The dust container of a robot vacuum slides home against a fixed wall, and two air ports have to seal there: dirty air in, clean air out.

All heights are from the floor, and x is from the robot's centre line. The ports span x -41 to 1 and x 14 to 62, both from 21 to 34 mm high, in the container's front and in the wall alike. The container's flat front face reaches from 15.8 to 38.5 mm high; the wall opposite is flat from x -46 to 68. With the container latched, 3.0 to 3.9 mm remain between the two faces: the latch's play makes up 0.5 mm, and the draft of both faces, which lean apart toward the top, up to 0.4 mm.

Suction reaches 3 kPa, and no dirty air may cross into the clean port. The latch is small, so the seal may push back with 7 N at most. It is squeezed for months on end and sees dust and some damp. Yearly need: 60,000.

With 3.0 to 3.9 mm between the faces, a thin seal would lose its squeeze through the latch's play alone. This one is 5 mm thick, so it is always pressed by 22 to 40 %, and least near the ports' top edge.

The push back decides the material: soft semi-closed-cell EPDM foam, about 4 kPa at half its thickness. The sealing face is some 1,400 mm², so even at half squeeze the force is 5.6 N, below the 7 N allowed.

One die-cut piece, 113 x 22.5 mm, surrounds both ports with a band 5 mm wide. Its back is self-adhesive and sticks to the container's front, so it stays there when the container is pulled out. Between them stand 13 mm of foam, which part dirty from clean air. The container ends at 38.5 mm, so the openings stop at 33.5 mm and cover the ports' top half millimetre, to keep the upper band at its full 5 mm. Rounded corners, 5 mm outside and 2 mm in the openings, make it less likely to tear.

The model, in build123d:

```python
"""Port gasket.  Flat, its y is the robot's height.

It is drawn at its free thickness. The face on z = 0 is the adhesive one, toward the container."""

from build123d import *

DRAFT = 0.6  # on walls, ribs and bosses
COVER_Z = 34
PORTS, PORT_Z = [(-41, 1), (14, 62)], (21, COVER_Z)  # dirty air in, clean air out
SPLIT_Z = 39.5
BOX_RIM = SPLIT_Z - 1
PORT_SEAL = 5
CUT = Mode.SUBTRACT


def polygon(points, radius=0, grow=0):
    """A sketch through the points; a third number rounds that corner."""
    with BuildSketch() as shape:
        Polygon(*[p[:2] for p in points], align=None)
        if grow:
            offset(amount=grow, kind=Kind.INTERSECTION)
        for p in points:
            if len(p) > 2:
                fillet(shape.vertices().sort_by_distance((p[0], p[1], 0))[0], p[2])
        if radius:
            fillet(shape.vertices(), radius)
    return shape.sketch


def rectangle(x0, x1, y0, y1, radius=0):
    return polygon([(x0, y0), (x1, y0), (x1, y1), (x0, y1)], radius)


def drafted(sketch, z0, z1, angle=DRAFT):
    """The sketch at z0, drawn up or down to z1; it narrows on the way by the draft angle."""
    solids = []
    for face in sketch.faces():
        solid = Solid.extrude(Pos(0, 0, z0) * face, (0, 0, z1 - z0))
        if angle:
            sides = [f for f in solid.faces() if abs(f.normal_at().Z) < 0.5]
            solid = solid.draft(sides, Plane((0, 0, z0), z_dir=(0, 0, z1 - z0)), angle)
        solids.append(solid)
    return solids


def draw(sketch, z0, z1, mode=Mode.ADD, angle=DRAFT):
    """Feature: a drafted wall, rib or pocket."""
    add(drafted(sketch, z0, z1, angle), mode=mode)


def slab(sketch, z0, z1, mode=Mode.ADD):
    """Feature: a straight extrusion."""
    draw(sketch, z0, z1, mode, 0)


with BuildPart() as gasket:
    slab(rectangle(PORTS[0][0] - PORT_SEAL, PORTS[1][1] + PORT_SEAL, PORT_Z[0] - PORT_SEAL, BOX_RIM, 5), 0, PORT_SEAL)
    for x0, x1 in PORTS:
        slab(rectangle(x0, x1, PORT_Z[0], BOX_RIM - PORT_SEAL, 2), 0, PORT_SEAL, CUT)

result = gasket.part
```
